When our drone's arm is folded, a spring clip grips it. This part carries that clip on the fixed stub of the same arm.

Datum: a point on the stub's axis, 234 mm from the hub's centre; x outward, y anticlockwise seen from above, all in one level plane. The stub is a 31.75 mm aluminium tube that mustn't be drilled here. It is free from x -50 to x 16, where a knuckle 36 mm across begins.

The folded arm's axis runs at -130° to x and passes (49.8, -96.1), where the clip and its pair of holes are centred along the arm. The clip's flat back lies 26.7 mm from that axis, on the stub's side, and has two 3.2 mm holes, 25 mm apart along the arm. The arm leaves the clip square to its axis, away from the back, and pulls with up to 200 N before the jaws open.

Used outdoors. Once it is on the stub, tools reach it only from above. We need 240 a year, four per craft.

The clip sits at an odd angle, its back about 79 mm from the stub's axis. Printing in PA12 gives that shape in one piece, without a tool.

A split ring grips the stub, so the tube stays undrilled. It is 39 mm across and 20 mm wide, and ends 6 mm short of the knuckle. The level slit, 1.2 mm, runs out into the arm, and one upright screw 27 mm from the axis draws it shut from above.

The arm goes straight from the ring to the clip's back. It is 16 mm thick, and tapers in height from 32 mm at the ring to 16 mm. At 200 N the bending moment at the start of the waist is about 3.3 N m, on 16 x 16 mm: 5 MPa, little for this nylon.

A pad square to the clip's pull ends the arm. It has two 2.3 mm pilot holes, 25 mm apart, for tapping screws.

CAD program (OpenSCAD, mm):

```openscad
// Clip bracket.

$fn = 96;

CLEAR_3 = 3.4;  // clearance hole, ISO 273 medium
PILOT_D = 2.3;  // for 2.9 tapping screws in nylon
HINGE_R = 313;
PIN_Y = -24;
FOLD = 130;
CLIP_R = 234;
CLIP_AT = 74;
CLIP_T = 1.9;
CLIP_BACK = 24.8;
CLIP_SCREW_X = 12.5;
CLIP_PAD = 10;
BRACKET_W = 20;
BRACKET_T = 16;
BRACKET_ROOT = 32;
BRACKET_WAIST = 16;
BRACKET_SCREW = 27;
BRACKET_SLIT_TO = 44;
RING_D = 39;
RING_BORE = 31.85;
RING_SLIT = 1.2;
eps = 0.01;

// the clip's middle on the folded arm's axis, seen from the bracket's ring: x along the folded arm, y the way it leaves
function clip_seat(x, y) = [
    HINGE_R - CLIP_R + (CLIP_AT + x) * cos(FOLD) + (y - PIN_Y) * sin(FOLD),
    PIN_Y - (CLIP_AT + x) * sin(FOLD) + (y - PIN_Y) * cos(FOLD)
];

BRACKET_END = clip_seat(0, -CLIP_BACK - CLIP_T - CLIP_PAD / 2);
BRACKET_WAY = atan2(BRACKET_END[1], BRACKET_END[0]);
length = norm(BRACKET_END);

upper = [
    [8, BRACKET_ROOT / 2],
    [20, BRACKET_ROOT / 2],
    [BRACKET_SLIT_TO + 4, BRACKET_WAIST / 2],
    [length - 10, BRACKET_WAIST / 2],
    [length, CLIP_PAD / 2 - 0.5]
];

// Places children on the pad's face, with z into the pad.
module on_pad() {
    translate(clip_seat(0, -CLIP_BACK - CLIP_T))
        rotate([0, 0, -FOLD])
            rotate([90, 0, 0])
                children();
}

module arm() {
    rotate([0, 0, BRACKET_WAY])
        rotate([90, 0, 0])
            linear_extrude(BRACKET_T, center = true)
                polygon(concat(upper, [for (i = [len(upper) - 1 : -1 : 0]) [upper[i][0], -upper[i][1]]]));
}

module pad() {
    on_pad()
        linear_extrude(CLIP_PAD)
            hull()
                for (side = [-1, 1])
                    translate([side * CLIP_SCREW_X, 0])
                        circle(d = CLIP_PAD);
}

// Bores a ring for the stub, slits it level toward way, and drills for the upright screw that draws it shut.
module split_ring(way, slit_to, screw) {
    rotate([0, 90, 0])
        cylinder(d = RING_BORE, h = 4 * BRACKET_W, center = true);
    rotate([0, 0, way]) {
        translate([0, -20, -RING_SLIT / 2])
            cube([slit_to, 40, RING_SLIT]);
        translate([screw, 0, 0]) {
            translate([0, 0, 3])
                cylinder(d = 6.2, h = 20);
            cylinder(d = CLEAR_3, h = 3 + eps);
            translate([0, 0, -20])
                cylinder(d = PILOT_D, h = 20 + eps);
        }
    }
}

difference() {
    union() {
        rotate([0, 90, 0])
            cylinder(d = RING_D, h = BRACKET_W, center = true);
        arm();
        pad();
    }
    on_pad()
        for (side = [-1, 1])
            translate([side * CLIP_SCREW_X, 0, -eps])
                cylinder(d = PILOT_D, h = CLIP_PAD - 1 + eps);
    split_ring(BRACKET_WAY, BRACKET_SLIT_TO, BRACKET_SCREW);
}
```
